To grip a bit, the user holds a drill chuck's rear sleeve and turns this one, with perhaps 5 Nm and oily hands.

All distances run back from the chuck's nose. This sleeve must turn the steel chuck nut: 32 mm diameter from 17 to 22.3, with six keyways there, 3 mm wide and 2 deep, then a rim of 36 mm to 26.3. It surrounds a nose ring, 21 mm across, that ends at 6; a neck of 18.5 mm from there to 8; and a circlip that sweeps 26.6 mm at about 10. None of these turns with it. Behind the nut, a 35 mm flange also stands still. The rear sleeve, 42.5 mm across, begins at 37.7.

Keep within 25 mm of the axis, since users drill along walls. It will be dropped. 20,000 a year.

Glass-filled nylon, PA6-GF30, survives drops, feels warm and moulds with its grip and its drive in one piece.

Six ribs inside, 2.8 mm wide, lie in the nut's keyways. At 5 Nm each takes 5,000/(6 × 15) = 56 N over about 5 × 1.9 mm, or 6 MPa, which nylon bears easily. The bore is just under 32 mm, a light press on the nut. A lip from 6.25 to 7.75 runs between the nose ring and the shoulder of the neck, so the sleeve can't come off forwards even if that press loosens.

Elsewhere the bore clears what stands still: 28 mm across the ribs round the circlip, and 36.3 to 36.9 behind the nut, which also gives the core its draft.

Outside, the sleeve grows to 42.5 mm to match its neighbour, and stops 0.4 mm short of it. Twelve flutes, 0.7 mm deep, give the fingers hold and run out on the domed nose.

CAD program (FreeCAD, mm):

```python
"""Front sleeve."""

from math import radians, tan

import FreeCAD as App
import Part
from FreeCAD import Vector

CHUCK_D = 42.5
SEAM = 37.5
SLEEVE_NOSE_D = 32.5
FLUTES, FLUTE_DEPTH, FLUTE_W = 12, 0.7, (6.6, 6)
CAP_D = 21
SPIGOT_D = 18.5
SLEEVE_DOME = [(1.5, CAP_D), (4.5, 30.5), (10, 39)]  # the front flutes run out on it
SEAM_GAP = 0.4
LIP_X = (6.25, 7.75)
SCROLL_X = 17
SCROLL_D = 32
SCROLL_RIM_D = 36
SCROLL_RIM_X = 5.3
DOGS = 6
DOG_W = 3
NUT_DOG_R = 14

ORIGIN = Vector(0, 0, 0)
X_AXIS = Vector(1, 0, 0)


def spun(outline):
    """The solid of a closed outline of (x, diameter), about x."""
    points = [Vector(x, d / 2, 0) for x, d in outline]
    wire = Part.makePolygon(points + [points[0]])
    return Part.Face(wire).revolve(ORIGIN, X_AXIS, 360)


def rod(outline):
    """The solid inside an open outline."""
    return spun([(outline[0][0], 0), *outline, (outline[-1][0], 0)])


def spun_arc(arc_points, line_points):
    """The solid of an arc through three points (x, radius), closed by straight lines, about x."""
    start, mid, end = [Vector(x, r, 0) for x, r in arc_points]
    arc = Part.Arc(start, mid, end).toShape()
    lines = Part.makePolygon([end, *[Vector(x, r, 0) for x, r in line_points], start])
    return Part.Face(Part.Wire([arc, *lines.Edges])).revolve(ORIGIN, X_AXIS, 360)


def slot(x, y, length, width):
    """A slot outline across x, centred on y and long in y."""
    h, r = (length - width) / 2, width / 2
    a, b = Vector(x, y - h, -r), Vector(x, y + h, -r)
    c, d = Vector(x, y + h, r), Vector(x, y - h, r)
    return Part.Wire([
        Part.LineSegment(a, b).toShape(),
        Part.Arc(b, Vector(x, y + h + r, 0), c).toShape(),
        Part.LineSegment(c, d).toShape(),
        Part.Arc(d, Vector(x, y - h - r, 0), a).toShape(),
    ])


def dog(x, end, floor_r, rim_r, play=0, taper=0):
    """A rib that lies in a keyway, on the y axis, from x to its narrow end."""
    length, width = rim_r + DOG_W / 2 - floor_r - play, DOG_W - play
    growth = 2 * (end - x) * tan(radians(taper))
    y = (floor_r + rim_r + DOG_W / 2) / 2
    return Part.makeLoft([slot(x, y, length + growth, width + growth), slot(end, y, length, width)], True, True)


def fluted(line, flute_x, flute_l, flute_w, first_depth=FLUTE_DEPTH):
    """A sleeve's outside through three points (x, diameter), with flutes that narrow to a round tip."""
    def hull(*depths):
        points = [(x, d / 2 - less) for (x, d), less in zip(line, depths)]
        return spun_arc(points, [(line[-1][0], 0), (line[0][0], 0)])

    part = hull(0, 0, 0)
    ellipse = Part.Ellipse(Vector(flute_x + flute_l, 12, 0), Vector(flute_x, 12, flute_w / 2), Vector(flute_x, 12, 0))
    flute = Part.Face(Part.Wire([ellipse.toShape()])).extrude(Vector(0, 12, 0))
    for a in range(15, 360, 360 // FLUTES):
        part = part.cut(flute.rotated(ORIGIN, X_AXIS, a))
    return part.fuse(hull(first_depth, FLUTE_DEPTH, FLUTE_DEPTH)).removeSplitter()


SLEEVE_ROOM = [
    (LIP_X[0], SPIGOT_D + 0.55),
    (LIP_X[1], SPIGOT_D + 0.65),
    (LIP_X[1], 28.6),
    (SCROLL_X, SCROLL_D - 1.6),
    (SCROLL_X, SCROLL_D - 0.1),
    (SCROLL_X + SCROLL_RIM_X - 0.2, SCROLL_D - 0.06),
    (SCROLL_X + SCROLL_RIM_X - 0.2, SCROLL_RIM_D + 0.3),
    (SEAM, SCROLL_RIM_D + 0.9),
]

part = fluted([(2, SLEEVE_NOSE_D), (20, CHUCK_D - 2.8), (SEAM - SEAM_GAP / 2, CHUCK_D)], 0, SEAM - 3.5, FLUTE_W[0], 0.1)

dome = spun_arc([(x, d / 2) for x, d in SLEEVE_DOME], [(SEAM, CHUCK_D), (SEAM, 0), (SLEEVE_DOME[0][0], 0)])
part = part.common(dome)

# the room inside, less the ribs that stand in it
room = rod([(2, CAP_D + 0.7), (LIP_X[0], CAP_D + 0.5), *SLEEVE_ROOM])
end = SLEEVE_ROOM[-2][0]
rib = dog(LIP_X[1], end, NUT_DOG_R, SCROLL_D / 2 + 1, 0.2, taper=0.5)
for i in range(DOGS):
    room = room.cut(rib.rotated(ORIGIN, X_AXIS, (i + 0.5) * 360 / DOGS))

result = part.cut(room).removeSplitter()
Part.show(result)
```
